Needed: the joint that holds a torch mast's upright rod at its lower end, 300 a year.

The rod is steel tube, 20 mm outside with a 2 mm wall. Its axis is your datum. It must slide in from above, lock with ordinary tools and come out again for transport. From one side a horizontal 25 mm steel tube arrives and is welded to you. Its end is coped to a 14 mm radius about the rod's axis. The side away from that tube is open.

The mast can be knocked with 150 N, 416 mm above the horizontal tube's axis, from any direction. It must not work loose from the welding bench's vibration. Paint goes on after welding.

The coped tube wants a 28 mm round to weld to, and the rod wants a bore that closes on it. One piece of S235 does both, milled from bar.

The bore is 20 mm, which leaves a 4 mm wall, and its upper mouth is chamfered to lead the rod in. Milled to size before welding, it would not surely take the rod: the weld's heat pulls so thin a wall out of round, and paint narrows the bore. So it is milled to 19.5 mm and reamed to 20 mm after welding, with a spiral-fluted reamer that doesn't catch in the slit. Then it is masked, with the M4 threads, for painting. The model shows the finished bore. The body is 32 mm tall, more than the 25 mm tube, so there is room for the weld. A knock of 62 N m then acts on the rod as a couple of about 2.9 kN at each end of the bore.

Opposite the weld, a lug reaches 22 mm from the axis with a 1.5 mm slit through it into the bore. Two M4 screws, 11 mm apart in height and 17 mm out, draw the slit shut. Two screws share the grip over the height. They pass a clearance hole on one side and thread into the other, so no nuts are needed. Screws so short could work loose on a shaking bench, so both get medium-strength threadlocker, put on afresh each time the rod has been out. A hexagon key still undoes them. Large blends of 6.5 mm join lug and body where the clamp flexes.

The part in build123d (millimetres):

```python
"""Elbow clamp."""

from build123d import *

LEAD_IN = 0.5  # chamfer at the bore's upper mouth
ROD_D = 20  # the bore is milled to 19.5, reamed to this after welding, and masked for painting
ELBOW_D, ELBOW_L, ELBOW_LUG, ELBOW_LUG_W, ELBOW_SLIT = 28, 32, 22, 13.5, 1.5
ELBOW_SCREWS, ELBOW_SINK_D, ELBOW_SINK = [(17, -5.5), (17, 5.5)], 7.5, 1.5  # M4: threads masked for painting, screws put in with threadlocker
ELBOW_BLEND = 6.5
METRIC = {3: (0.5, 3.4, 5.5, 2.5, 5.5, 2.4, 3.2, 7, 0.5), 4: (0.7, 4.5, 7, 3, 7, 3.2, 4.3, 9, 0.8), 5: (0.8, 5.5, 8.5, 4, 8, 4.7, 5.3, 10, 1),
          6: (1, 6.6, 10, 5, 10, 5.2, 6.4, 12, 1.6), 8: (1.25, 9, 13, 6, 13, 6.8, 8.4, 16, 1.6), 10: (1.5, 11, 16, 8, 16, 8.4, 10.5, 20, 2)}
PITCH, CLEAR, WASHER_T = ({d: row[k] for d, row in METRIC.items()} for k in (0, 1, 8))
UP = (Align.CENTER, Align.CENTER, Align.MIN)
X, Y, Z = Vector(1, 0, 0), Vector(0, 1, 0), Vector(0, 0, 1)


def at(origin, z_dir=Z, x_dir=None):
    """A place whose z axis points along z_dir."""
    return Plane(tuple(origin), x_dir=x_dir or (Y if abs(Vector(z_dir).X) > 0.9 else X), z_dir=z_dir).location


def corners_on(sketch, centre, radius):
    return ShapeList(v for v in sketch.vertices() if abs((Vector(v) - Vector(*centre)).length - radius) < 0.01)


with BuildPart() as clamp:
    with BuildSketch() as outline:
        Circle(ELBOW_D / 2)
        Rectangle(ELBOW_LUG, ELBOW_LUG_W, align=(Align.MIN, Align.CENTER))
        fillet(outline.vertices().group_by(Axis.X)[-1], 1)
        fillet(corners_on(outline, (0, 0), ELBOW_D / 2).group_by(Axis.X)[-1], ELBOW_BLEND)
    extrude(amount=ELBOW_L / 2, both=True)
    with Locations((0, 0, ELBOW_L / 2)):
        CounterSinkHole(ROD_D / 2, ROD_D / 2 + LEAD_IN, counter_sink_angle=90)
    Box(ELBOW_LUG, ELBOW_SLIT, ELBOW_L, align=(Align.MIN, Align.CENTER, Align.CENTER), mode=Mode.SUBTRACT)
    for way, y, d in ((Y, 0, 4), (-Y, 0, CLEAR[4]), (-Y, ELBOW_SINK - ELBOW_LUG_W / 2, ELBOW_SINK_D)):
        with Locations(*[at((x, y, z), way) for x, z in ELBOW_SCREWS]):
            Cylinder(d / 2, ELBOW_LUG_W, align=UP, mode=Mode.SUBTRACT)

result = clamp.part
```
